The left door of a printer's enclosure hangs on this part, which lines the front post over the 1760 mm between bottom and top beam. Measure from the front edge of the post's doorway face, at mid-height. A slot for M5 nuts runs 27 mm behind that edge, and the closed door's edge is 53 mm into the doorway, its front level with the post's. Three hinges have their pins 51.5 mm and their M5 screws 36.5 mm into the doorway, the screws at heights of -853, -823, -34, -4, 785 and 815 mm. An earth lead needs an M5 screw at -600 mm. A foam strip, 10 x 10 mm, needs a face to stick to behind the door gap. Someone who leans on the open door pulls a hinge forward with about 190 N. Quantity: 40 a year.

One face must lie on the post and another must carry the hinges at the front, which is an angle. Stock 6063 angle, 50 x 50 x 4 mm, does it with only sawing and drilling, and is then coated. It is 1758 mm long, which leaves 1 mm of play at each end. At 1760 mm it would have none between the beams, and the coat adds to its length, so it wouldn't go in. The holes are set out from the middle.

The front leg ends 50 mm into the doorway and leaves a 3 mm gap to the door. Its back takes the foam strip. The six hinge holes are 6.4 mm, for clinch nuts, because 4 mm of aluminium is too thin for a good M5 thread.

A 190 N pull at the pin acts 47.5 mm from the side leg. Over the hinge's 50 mm height that gives 9.0 N m / 133 mm³ = 68 MPa.

The side leg has six 5.5 mm holes on the slot's line. Five hold the jamb, at heights clear of the hinges, and the one at -600 mm takes the earth screw, with a toothed washer under the lead's ring to cut through the coat.

The part in FreeCAD (millimetres):

```python
"""Left jamb."""

import FreeCAD as App
import Part
from FreeCAD import Vector

X, Y = Vector(1, 0, 0), Vector(0, 1, 0)
SIDES = (-1, 1)  # below, above a hinge's middle
CLEAR = {3: 3.4, 4: 4.5, 5: 5.5, 6: 6.6, 8: 9}
CLINCH = {4: (5.4, 7.9), 5: (6.4, 8.7)}  # shank, body
SIZE = 2000
HALF = SIZE / 2
FLOOR_GAP = 40
PROFILE_H = 100
INNER = HALF - PROFILE_H
SILL, LINTEL = FLOOR_GAP + PROFILE_H, SIZE - PROFILE_H
POST_L = LINTEL - SILL
MID_Z = (SILL + LINTEL) / 2
TRIM_SLOT = 27
JAMB_W, JAMB_T = 50, 4
JAMB_PLAY = 2  # between the beams, both ends together; the coat takes a little of it
JAMB_L = POST_L - JAMB_PLAY
JAMB_HOLES = (-740, -380, 60, 380, 740)  # from mid-height, clear of the hinges
DOOR_GAP = 3
HINGE_X = INNER - JAMB_W - DOOR_GAP / 2
HINGE_Z = (182, 1001, 1820)
HINGE_HOLE = 15
JAMB_EARTH_Z = 420


def drill(shape, points, way, d, depth):
    return shape.cut([Part.makeCylinder(d / 2, depth, Vector(*p), way) for p in points])


def hinge_holes(x):
    return [(x, z + s * HINGE_HOLE) for z in HINGE_Z for s in SIDES]


JAMB_STRIP_HOLES = (JAMB_EARTH_Z - MID_Z, *JAMB_HOLES)
JAMB_SCREWS = [(0, TRIM_SLOT, z) for z in JAMB_STRIP_HOLES]
JAMB_NUTS = [(INNER - x, 0, z - MID_Z) for x, z in hinge_holes(HINGE_X + HINGE_HOLE)]

# an angle; the origin is on its outer corner
corner = Vector(0, 0, -JAMB_L / 2)
jamb = Part.makeBox(JAMB_W, JAMB_T, JAMB_L, corner)
jamb = jamb.fuse(Part.makeBox(JAMB_T, JAMB_W, JAMB_L, corner)).removeSplitter()
jamb = drill(jamb, JAMB_SCREWS, X, CLEAR[5], JAMB_T)
jamb = drill(jamb, JAMB_NUTS, Y, CLINCH[5][0], JAMB_T)

result = jamb
Part.show(result)
```
